Cools a 30 W switching chip on a plug-in card.

Datum: chip centre, board top; x along the airflow. Millimetres.
- Chip lid 33 x 33; with its thermal pad the contact face is at z = 4.0.
- Four shoulder screws at x ±26.1, y ±24: shoulder 4 diameter, underside of the head at z = 15.
- Under each head a spring, 5.8 diameter, 9.5 long when free, 4 N/mm, on a 9 mm washer 0.8 thick. The chip wants 30 to 60 N in all.
- Free room: x -37 to +46, y ±34, up to z = 32, the card's top.
- Air: 3 m/s, up to 55 °C on arrival. Chip case below 95 °C.
- Mass: at most 120 g.
- 20,000 a year.

The 120 g limit rules out copper: this shape weighs 96 g in aluminium and would weigh 320 g in copper. It is extruded 6063, sawn, milled, drilled and anodised black.

The base is 3.5 mm thick, so its top lies at z = 7.5. That leaves 15 - 7.5 - 0.8 = 6.7 mm for each spring, which gives 2.8 x 4 = 11 N, or 44 N in all.

Nineteen fins, 1 mm thick at 3.25 mm pitch, run along the air and end 23 mm above the contact face. The middle eleven are 70 mm long. The outer four on each side are cut to 39.4 mm, because washers, springs and screwdriver need the corners. The 4.5 mm holes let the sink float on the 4 mm shoulders and settle on the chip.

The fins offer 423 cm². At 25 W/m²K, 30 W raises them 28 K, to 83 °C in the warmest air. The sink lies 2.8 mm off the chip's centre along x.

The part in CadQuery (millimetres):

```python
"""Rear heat sink. The origin lies over the chip's centre, on the contact face, 4 mm above the board's top."""

import cadquery as cq

FIN = 1
ASIC_PROFILE = (19, 3.25, 3.5, 23)
REAR_SINK = (70, *ASIC_PROFILE)
REAR_SINK_SHIFT = 2.8
STEP_W, STEP_FINS, STEP_R = 39.4, 4, 3  # the corners are cut down to the base for the screws
POST_PITCH = (52.2, 48)
POST_HOLE = 4.5


def make_sink(size, shift):
    w, fins, pitch, base, h = size
    return (
        cq.Workplane("XY", origin=(shift, 0, 0))
        .box(w, (fins - 1) * pitch + FIN, base, centered=(True, True, False))
        .rarray(1, pitch, 1, fins)
        .rect(w, FIN)
        .extrude(h)
    )


def step_y(size):
    """Where the corner steps of a large sink end: just short of the first full fin."""
    _, fins, pitch, _, _ = size
    return ((fins - 1) / 2 - STEP_FINS) * pitch + FIN / 2 + 0.3


size = REAR_SINK
w, _, _, base, h = size

steps = (
    cq.Workplane("XY", origin=(0, 0, base))
    .rarray(STEP_W + w, 2 * step_y(size) + w, 2, 2)
    .rect(w, w)
    .extrude(h)
    .edges("|Z")
    .fillet(STEP_R)
)

result = (
    make_sink(size, REAR_SINK_SHIFT)
    .cut(steps)
    .faces("<Z")
    .workplane(origin=(0, 0, 0))
    .rarray(*POST_PITCH, 2, 2)
    .hole(POST_HOLE)
)
```
